This housing hangs on a robot's forearm and carries the tool's motor and reducer. Datum: its pivot; x forward, z up, the levelling rod on the −y side.

- Forearm nose: 56 mm wide, 26 mm radius. The shaft through it is 22 mm, stepped to 17 toward −y.
- Lugs on the nose reach 42 mm. They must strike the housing 8° above level when the forearm hangs past plumb, and 17° below when it is raised, with 11 kN.
- Tool axis: vertical, x = 110.
- Reducer from below: face at z = −32, 67 mm pilot, six M5 on 82 mm.
- Motor: stator 60 mm across, from z = −8 to 14; bearing 24 mm, below it; encoder and 78 mm shield above, up to z = 38.
- Rod: ball face at y = −112, pivot x = 120, z = 112, 12 mm pin; 580 N at work. It runs parallel to the forearm and alone keeps the housing from turning, so it takes 7.2 kN when the lugs strike with the forearm raised 23° above level.
- M16 cable socket: +y side, z = 27.
- Tool load 300 N. Every gram loads the arm.
- 300 a year.

Weight and the joined-up shape point to an aluminium casting. A356 in sand, heat-treated to T6, suits 300 a year, with cores for the motor's bore and for the space under the rod's boss, which would otherwise lock in the sand.

A fork holds the forearm's nose, with 2 mm free on each side. Between its ears a tongue points back at the pivot and ends at 32 mm. It clears the nose by 6 mm and meets the lugs over 9.7 above and 8.5 below. Its flanks lie at 8° and −17°, so it thickens from 14 mm to 29 at its root, where 11 kN gives about 40 MPa.

The stator seat and the lower bearing's seat are stepped bores cut from above in one clamping, so rotor and stator stay concentric. About 8.5 mm of wall is left round the 78 mm chamber. The reducer's pilot is cut from below.

A plate rises beside the body to the rod's pivot, and a boss on it reaches out to the ball. The plate is 16 mm thick at its foot. From z = 27 up it is thickened outward to y = −84, which makes it 27.5 mm there and 24.5 at the pivot.

That plate bears the rod's 580 N, but the strike of the lugs sets its thickness. 11 kN at 37 mm is 407 N m, which the rod holds at a lever of 56 mm, with 7.2 kN. Its level part, 6.6 kN, would act 56 mm off the middle of a plate that kept the foot's 16 mm all the way up, and twist it with about 370 N m. Just under the boss, where such a plate is 53 mm by 13, that would give about 150 MPa in shear, and A356-T6 yields near 95. The thickened plate is 25 mm there and its middle lies 50 mm from the rod, so the twist is 330 N m and gives about 40 MPa. The foot, twice as wide, stays at 16, where 370 N m give about 50. The thickening costs 190 g. The step it leaves at z = 27 would lock in the sand too, so the core under the boss reaches under its whole width.

CAD program (build123d, mm):

```python
"""Wrist housing."""

import math
from functools import cache
from types import SimpleNamespace as Sizes
from build123d import *

def polar(radius, angle, at=(0, 0)):
    return (at[0] + radius * math.cos(math.radians(angle)), at[1] + radius * math.sin(math.radians(angle)))


def bolt_circle(count, diameter, start=0, at=(0, 0)):
    return [polar(diameter / 2, start + k * 360 / count, at) for k in range(count)]


TOOL_OFFSET = 110
FRONT_PIVOT = (120, 112)
REAR_ROD_Y, FRONT_ROD_Y = -132, -120
PITCH = {3: 0.5, 4: 0.7, 5: 0.8, 6: 1, 8: 1.25, 10: 1.5, 12: 1.75, 14: 2, 16: 2}
STOCK = 3
LEAD_IN = 0.5
DRAFT = 1
PILOT_PLAY = 0.04
BEARING_GRIP = 0.01
ZERO_NOTCH = Sizes(width=3, depth=3, length=12, corner=1.25)  # a pair across each axis lies in line at zero
WAVE_20 = Sizes(output=56, body=72, outside=93, pilot=67, nose=2, under=20, over=30, length=34, generator=49, bore=9, case_holes=bolt_circle(6, 82, 30), case_screw=5, holes=bolt_circle(6, 32, 30), screw=5, thread=9, ratio=50)
B_6003 = (17, 35, 10)
B_6901 = (12, 24, 6)
J4_SEAT = B_6901[1] + BEARING_GRIP  # H7: the outer rings slide, and a wave washer loads them
WRIST_SEAL = (22, 35, 5)
J4_SEAL = (12, 20, 4)
ROD_END = Sizes(bore=12, ball=22, width=16, eye=32, housing=12, length=50, shank=17.5, collar=22, thread=22)  # ISO 12240-4, series K, size 12
THREADS = Sizes(j1_case=24, j1_motor=15, j2_case=18, j2_motor=15, j3_case=17, j3_motor=14, j4_case=12, j4_cover=8, clip=10, deck=10, hood=18, pad=12)  # depths
TONGUE = Sizes(angles=(-17, 8), tip=28, face=32, root=70, corner=10)  # in the wrist's fork, between the two lugs of the nose
PAD_GLAND_D = 16
PIN = Sizes(head=18, head_length=3, seat=15, screw=6, thread=12)
END_WASHER = Sizes(d=32, thick=6, screw=8, thread=18)
WRIST = Sizes(ear=25, slot=30, near=-78, far=50, plate=(-72, -56), step=27, outer=-84, front=128, under=-24, web=14, radius=47.5, bottom=-32, top=38, lever=17)
WRIST_EARTH = (45, 39.5)  # on the far web
J4 = Sizes(chamber=78, ledge=16, stator=60, stator_seat=-8, coil=54, deck=-11, grease=-23, grease_d=54, pilot_depth=5, shield=9, shield_rim=3, shield_play=0.12, lid=5, lid_rim=2.5, gland=27,
           shield_screws=bolt_circle(3, 69, 30), lid_screws=bolt_circle(4, 86, 45), encoder_screws=bolt_circle(2, 42), wire_way=(0, 26), wire_way_d=8, bush=5, rotor=(16, 30))


def level(z):
    return Plane.XY.offset(z)


def side(y):
    """Sketch plane with x and z as they stand; it faces -y."""
    return Plane.XZ.offset(-y)


def end(x):
    """Sketch plane with y and z as they stand; it faces +x."""
    return Plane.YZ.offset(x)


def half_section(*points):
    """Radii and heights, to be revolved about z."""
    with BuildSketch(Plane.XZ) as profile:
        Polygon(*[p for p, q in zip(points, points[1:] + points[:1]) if math.dist(p, q) > 1e-6], align=None)
    return profile.sketch


def discs(plane, d, points=((0, 0),)):
    with BuildSketch(plane) as sketch:
        with Locations(*points):
            Circle(d / 2)
    return sketch.sketch


def oblongs(plane, length, width, points=((0, 0),), corner=0):
    with BuildSketch(plane) as sketch:
        with Locations(*points):
            RectangleRounded(length, width, corner) if corner else Rectangle(length, width)
    return sketch.sketch


def outline(plane, *points, corner=0):
    with BuildSketch(plane) as sketch:
        Polygon(*points, align=None)
        if corner:
            fillet(sketch.vertices(), corner)
    return sketch.sketch


def between(plane, u0, u1, v0, v1, corner=0):
    return oblongs(plane, abs(u1 - u0), abs(v1 - v0), [((u0 + u1) / 2, (v0 + v1) / 2)], corner)


def drill(plane, points, *steps, back=False, lead=0, above=0):
    """Stepped holes, (diameter, depth) for each step, into the plane's front or, with back, into its back."""
    way, first = 1 if back else -1, steps[0][0] / 2
    edge, start = [(0, -above), (first + lead, -above), (first + lead, 0)], lead
    for d, depth in steps:
        edge += [(d / 2, start), (d / 2, depth)]
        start = depth
    cutter = Solid.revolve(half_section(*[(r, way * z) for r, z in edge + [(0, start)]]).face(), 360, Axis.Z)
    add([plane.location * Pos(*p) * cutter for p in points], mode=Mode.SUBTRACT)


def tapped(d, depth):
    """A blind thread, and the run of its drill beyond."""
    return (d, depth), (d - PITCH[d], depth + 3 * PITCH[d])


def zero_notch(plane, root, angle, at=(0, 0), back=False, length=ZERO_NOTCH.length):
    """Into a rim from the plane, down to the radius root."""
    with BuildSketch(plane) as notch:
        with Locations(polar(root + 6, angle, at)):
            RectangleRounded(12, ZERO_NOTCH.width, ZERO_NOTCH.corner, rotation=angle)
    extrude(notch.sketch, length if back else -length, mode=Mode.SUBTRACT)


def parted_pad(sketch, y0, y1):
    """Adds the sketch, drawn on side(y1), from there to y0; both ends fall away from the parting at z = 0 by the draft."""
    half = max(abs(v.Z) for v in (sketch.bounding_box().min, sketch.bounding_box().max)) + 1
    lean = half * math.tan(math.radians(1.5 * DRAFT))
    with BuildPart() as pad:
        extrude(sketch, y1 - y0)
        extrude(outline(end(-1000), (y0, 0), (y0 + lean, -half), (y1 - lean, -half), (y1, 0), (y1 - lean, half), (y0 + lean, half)), 2000, mode=Mode.INTERSECT)
    add(pad.part)


def rod_seats():
    """The faces on which the balls of the rod ends bear: crank rear, crank front, bracket, wrist."""
    half = ROD_END.width / 2
    return REAR_ROD_Y - half, FRONT_ROD_Y - half, REAR_ROD_Y + half, FRONT_ROD_Y + half


def pin_seat(y, at, back):
    drill(side(y), [at], (ROD_END.bore, PIN.seat + 1), *tapped(PIN.screw, PIN.seat + 1 + PIN.thread), back=back, lead=LEAD_IN)


def about_tool(points):
    return [(TOOL_OFFSET + x, y) for x, y in points]


@cache
def wrist_casting():
    w, tool = WRIST, [(TOOL_OFFSET, 0)]
    with BuildPart() as wrist:
        # Motor body
        extrude(discs(Plane.XY, 2 * w.radius + 1, tool), w.top + STOCK, taper=DRAFT)
        extrude(discs(Plane.XY, 2 * w.radius + 1, tool), w.bottom - STOCK, taper=DRAFT)
        # Lever plate, thicker above its step against the twist when the lugs strike, with the boss for the front rod
        with BuildPart():
            with BuildSketch(side(w.plate[1] + 1)):
                with BuildLine():
                    top = ThreePointArc(*[polar(w.lever, a, FRONT_PIVOT) for a in (132, 60, -8)])
                    Polyline(top @ 1, (w.front - 1, 50), (w.front, 0), (0, 0), (0, 10), (16, 19), top @ 0)
                make_face()
            extrude(amount=w.plate[1] - w.outer + 2)
            rise, lean = FRONT_PIVOT[1] + w.lever + 1, math.tan(math.radians(DRAFT))
            profile = [(w.plate[0], 0), (w.plate[1], 0), (w.plate[1] - rise * lean, rise), (w.outer + (rise - w.step) * lean, rise), (w.outer, w.step), (w.plate[0] + w.step * lean, w.step)]
            extrude(outline(end(-10), *profile), 2 * w.front, mode=Mode.INTERSECT)
        extrude(discs(side(w.plate[0] + 4), 2 * w.lever - 1, [FRONT_PIVOT]), w.plate[0] - rod_seats()[3] + 6, taper=4)
        # Ears, and the webs that tie them to the body
        for y0, y1 in ((w.near - 2.5, 2.5 - w.slot), (w.slot - 2.5, w.far + 2.5)):
            parted_pad(discs(side(y1), 2 * w.ear), y0, y1)
        web = outline(Plane.XY, (0, w.plate[0]), (w.front, w.plate[0]), (w.front, -30), (TOOL_OFFSET, 30), (TOOL_OFFSET - 8, w.radius - 1), (0, w.radius), (0, w.slot + 2), (52, w.slot + 2), (66, 18), (66, -18), (52, -w.slot - 2), (0, -w.slot - 2))
        extrude(web, w.web, taper=2 * DRAFT)
        extrude(web, w.under, taper=2 * DRAFT)
        low, high = ([(x, x * math.tan(math.radians(angle))) for x in (TONGUE.tip, TONGUE.root)] for angle in TONGUE.angles)
        extrude(outline(side(w.slot + 6), (TONGUE.tip - 1, 0), *low, *high[::-1]), 2 * (w.slot + 6))
        # Pad for the socket
        extrude(between(Plane.XY, TOOL_OFFSET - 13, TOOL_OFFSET + 13, w.radius - 8, w.far + 2.5), w.top + STOCK - 1, taper=DRAFT)
        # Cored for the motor
        extrude(discs(level(J4.ledge + STOCK), J4.chamber - 3 * STOCK, tool), w.top, taper=-2 * DRAFT, mode=Mode.SUBTRACT)
        extrude(discs(level(J4.deck + STOCK), J4.coil - 2 * STOCK, tool), w.top, taper=-2 * DRAFT, mode=Mode.SUBTRACT)
    return wrist.part


WRIST_NOTCH = (WRIST.radius - ZERO_NOTCH.depth, 0, (TOOL_OFFSET, 0))

w, centre, tool = WRIST, [(0, 0)], [(TOOL_OFFSET, 0)]
with BuildPart() as wrist:
    add(wrist_casting())
    # Tool motor, from above
    extrude(discs(level(w.top), 2 * w.radius + 12, tool), 2 * STOCK, mode=Mode.SUBTRACT)
    drill(level(w.top), tool, (J4.chamber, w.top - J4.ledge), (J4.stator, w.top - J4.stator_seat), (J4.coil, w.top - J4.deck), (J4_SEAT, w.top - J4.deck + B_6901[2]), (J4_SEAL[1], w.top - w.bottom), lead=LEAD_IN)
    drill(level(J4.deck), tool, (J4_SEAT, B_6901[2]), lead=LEAD_IN)
    drill(level(J4.ledge), about_tool(J4.shield_screws), *tapped(3, THREADS.j4_cover))
    drill(level(w.top), about_tool(J4.lid_screws), *tapped(3, THREADS.j4_cover))
    drill(level(w.web), [WRIST_EARTH], *tapped(5, THREADS.deck))
    # Reducer, from below
    split(bisect_by=level(w.bottom))
    drill(level(w.bottom), tool, (WAVE_20.pilot + PILOT_PLAY, J4.pilot_depth), (J4.grease_d, J4.grease - w.bottom), back=True, lead=LEAD_IN)
    drill(level(w.bottom), about_tool(WAVE_20.case_holes), *tapped(WAVE_20.case_screw, THREADS.j4_case), back=True)
    extrude(between(level(-w.ear - 1), -2 * w.ear, TONGUE.face, -w.slot, w.slot, TONGUE.corner), 2 * w.ear + 2, mode=Mode.SUBTRACT)
    zero_notch(level(w.bottom), *WRIST_NOTCH, back=True)
    # Wrist shaft and socket, from the far side
    split(bisect_by=side(w.far))
    drill(side(w.far), centre, (WRIST_SEAL[0], w.far), back=True, lead=LEAD_IN)
    drill(side(0), centre, (B_6003[0], -w.near), back=True)
    drill(side(w.far), [(TOOL_OFFSET, J4.gland)], (PAD_GLAND_D, 16), back=True)
    # End washer and rod pin, from the near side
    drill(side(w.near), centre, (2 * w.ear + 2, 0), (END_WASHER.d, END_WASHER.thick), above=STOCK)
    split(bisect_by=side(rod_seats()[3]), keep=Keep.BOTTOM)
    pin_seat(rod_seats()[3], FRONT_PIVOT, back=False)

result = wrist.part
```
